This part couples a pipette's drive to the plunger of a disposable tip. Heights are from the handle's foot with the slide down, depths from the housing's seam.

- Plunger head: 7 mm across, 6 mm high, on a 4.5 mm rod. Axis 4 mm behind the seam, underside at 17.2 mm. It enters from the front and must be pushed and pulled.
- Shell channel: 20 mm wide, floor 13.5 mm behind. It narrows to 18 mm below 34 mm, the lower stop. The upper stop is at 98.5 mm; travel is 51 mm.
- Cover: inner face 6 mm in front.
- Plunger spring and slot plate: 0.3 mm steel strips, one on the other, on this part's front face 5 mm in front. Each has an 8 mm stem. The spring's 4 mm tongue reaches back on to the plunger's head; the plate, which lies outermost, has two springy fingers 3.2 mm wide, 7.1 mm to each side of the middle.
- Rack: 5 × 5 mm, front 3.1 mm behind, lower end at 39 mm. It pushes down with 56 N.
- Filling lever: 5 mm boss with a 2.2 mm screw at 43.5 mm.
- Steel clamp: a U of 0.8 mm strip, 13.4 mm inside, on 2 mm pins 5 mm behind at 41 mm. Its legs end 11 mm behind, bent out by 20°. Shut, it must squeeze the head tight; it must also stay open at 50°. Hand force at most 15 N.

20,000 a year, used at 4 to 40 °C.

A part that must both slide in a plastic channel and flex at every tip change points to acetal. It is injection moulded, with side cores for the cams, pads and pin holes.

The head slides into a pocket of 7.3 × 6.3 mm between two jaws. A shoulder above pushes it and a ledge below lifts it. The jaws hang on thin roots, about 1.4 mm thick and 7 mm high, so they can close on the head. The same roots carry the dosing load: 56 N / (2 × 1.4 × 14.8 mm) = 1.4 MPa in compression. The head bears on the shoulder about 3 mm inside the roots' mid-line, which also bends them: 28 N × 3 mm / (14.8 × 1.4² / 6 mm³) = 17 MPa at most, since the gripped head props the jaws. Acetal yields at about 65 MPa.

Cams on the jaws measure 14.3 mm across, against 13.4 mm inside the clamp. Each side is therefore squeezed by up to 0.45 mm, and ridges in the pocket grip the head. A round pad on each root stands 0.25 mm into the path of the clamp's legs and holds the clamp open.

The rack stands on the floor of its slot: 56 N on 5 × 5 mm is 2.2 MPa. Guide shoes 19.6 mm wide run in the channel, and their lower ends are the stop.

The model, in build123d:

```python
"""Block."""

from math import radians, sin, tan
from build123d import *

WIDTH = 33
DRAFT = 0.75
SLOPE = tan(radians(DRAFT))
SCREW_HOLE_D = 2.4
FLOOR_X, GUIDE_W, STOP_Z = -13.5, 20, 34
TIP_X = -4
HEAD_D = 7
HEAD_H = 6
ROD_D = 4.5
TIP_PLAY = 0.3
RACK_X = -3.1
RACK_W = 5
RACK_Z = 39
BLOCK_W, BLOCK_X, BLOCK_Z, BLOCK_TOP, JAW_Z, JAW_X = 13.2, 5, 32.5, 47.5, 15.5, 1.5
SEAT_Z, ROOT_T = 23.5, 1.4  # the shoulder that pushes the plunger's head; the jaws' roots
HEAD_Z = SEAT_Z - HEAD_H - TIP_PLAY  # the ledge that lifts the head
FILL_SCREW_Z, FILL_BOSS_D, FILL_BOSS_X = 43.5, 5, -0.8
CLAMP_T = 0.8
CLAMP_W = 15
CLAMP_BACK = -11
CLAMP_PIN = (-5, 41)
FLARE = 20
CLAMP_PIN_D = 2
CAM_Z, SQUEEZE = SEAT_Z - HEAD_H / 2, 0.45
PAD_X, PAD_Z, PAD_D, PAD_H, PAD_RAMP = 0.5, 29, 2.8, 0.25, 20  # a round pad on each springy jaw
STEM_W, RUNNER_W = 8, 1.3  # the plate's stem is keyed between the block's runners
FINGER_Y = 7.1
FINGER_W = 3.2


def across(x):
    """A sketch plane square to x; its axes are y and z."""
    return Plane.YZ.offset(x)


def both_sides(side):
    return [*side, *[(-u, v) for u, v in side[::-1]]]


def rack_slot():
    with BuildPart() as slot:
        with BuildSketch(across(RACK_X)):
            with Locations((0, RACK_Z + RACK_W * SLOPE)):
                Rectangle(RACK_W, 12, align=(Align.CENTER, Align.MIN))
        extrude(amount=-12, taper=-DRAFT)
    return slot.part


back, half, inner = FLOOR_X + 0.2, BLOCK_W / 2, CLAMP_W / 2 - CLAMP_T
slit, pocket = (ROD_D + TIP_PLAY) / 2, (HEAD_D + TIP_PLAY) / 2
with BuildPart() as block:
    with BuildSketch(across(back)):
        with Locations((0, (JAW_Z + BLOCK_TOP) / 2)):
            Rectangle(BLOCK_W + 0.2, BLOCK_TOP - JAW_Z)
    extrude(amount=BLOCK_X - back, taper=0.5)
    with BuildSketch(across(back + 0.8)):  # guide shoes, whose ends are the lower stop
        with Locations((0, (STOP_Z + BLOCK_TOP) / 2)):
            Rectangle(GUIDE_W - 0.4, BLOCK_TOP - STOP_Z)
    extrude(amount=3.6)
    with BuildSketch(across(CLAMP_BACK - CLAMP_T / 2 * sin(radians(FLARE)))):  # lugs that stop the clamp
        with Locations((0, CAM_Z)):
            Rectangle(CLAMP_W + 2.2, 6)
    extrude(amount=-1.8)
    with BuildSketch(across(BLOCK_X)):  # runners behind the cover
        with GridLocations(STEM_W + 0.2 + RUNNER_W, 0, 2, 1), Locations((0, (BLOCK_Z + BLOCK_TOP) / 2)):
            Rectangle(RUNNER_W, BLOCK_TOP - BLOCK_Z - 1)
    extrude(amount=0.8)
    with BuildSketch(across(BLOCK_X - 1.5)):  # room for the slot plate's fingers
        with GridLocations(2 * FINGER_Y, 0, 2, 1), Locations((0, BLOCK_TOP)):
            Rectangle(FINGER_W + 0.4, 40)
    extrude(amount=3, taper=-DRAFT, mode=Mode.SUBTRACT)
    with BuildSketch(Plane.XY.offset(CAM_Z)):  # cams on which the clamp squeezes the jaws
        side = [(CLAMP_BACK - 1, inner + SQUEEZE), (TIP_X, inner + SQUEEZE), (JAW_X - 1, half - 0.3)]
        Polygon(*[(x, -y) for x, y in side], *side[::-1], align=None)
    extrude(amount=2.5, both=True)
    with Locations(*[Pos(PAD_X, s * inner, PAD_Z) * Rot(-90 * s, 0, 0) for s in (-1, 1)]):  # pads: they catch the edges of the shut clamp's legs, and the open clamp's bent-out ends
        flank = PAD_H / tan(radians(PAD_RAMP))
        Cone(PAD_D / 2 + flank, PAD_D / 2 - flank, 2 * PAD_H)
    with BuildSketch(across(JAW_X)):
        with Locations((0, BLOCK_Z)):
            Rectangle(WIDTH, 20, align=(Align.CENTER, Align.MAX))
    extrude(amount=5, taper=-DRAFT, mode=Mode.SUBTRACT)
    with BuildSketch(across(TIP_X - pocket)):  # ridged pocket: the plunger's head lies between a shoulder and a ledge
        Polygon(*both_sides([(pocket + 0.4 * (k % 2 == 0), HEAD_Z + k * (SEAT_Z - HEAD_Z) / 6) for k in range(7)]), align=None)
    extrude(amount=10, taper=-0.5, mode=Mode.SUBTRACT)
    with BuildSketch(across(JAW_X - 1.6)):  # its mouth is flared
        Polygon(*both_sides([(slit, JAW_Z - 1), (slit, HEAD_Z), (pocket, HEAD_Z), (pocket, SEAT_Z), (slit, SEAT_Z), (slit, SEAT_Z + 2.5)]), align=None)
    extrude(amount=1.7, taper=-25, mode=Mode.SUBTRACT)
    with BuildSketch(across(back)):  # the jaws bend in their thin roots
        with Locations((0, BLOCK_Z)):
            RectangleRounded(BLOCK_W - 2 * ROOT_T, BLOCK_Z - SEAT_Z - 2, 1, align=(Align.CENTER, Align.MAX))
        with Locations((0, CAM_Z)):
            Rectangle(2 * slit, 14)
        with Locations((0, (BLOCK_Z + RACK_Z) / 2)):
            RectangleRounded(STEM_W - 0.4, 3, 1)
    extrude(amount=20, taper=-0.5, mode=Mode.SUBTRACT)
    add(rack_slot(), mode=Mode.SUBTRACT)
    for x, d in ((FILL_BOSS_X - 0.2, FILL_BOSS_D + 0.1), (RACK_X, SCREW_HOLE_D)):
        with BuildSketch(across(x)):
            with Locations((0, FILL_SCREW_Z)):
                Circle(d / 2)
        extrude(amount=8, taper=-0.5, mode=Mode.SUBTRACT)
    with Locations((CLAMP_PIN[0], 0, CLAMP_PIN[1])):
        Cylinder(CLAMP_PIN_D / 2 - 0.02, WIDTH, rotation=(90, 0, 0), mode=Mode.SUBTRACT)

result = block.part
```
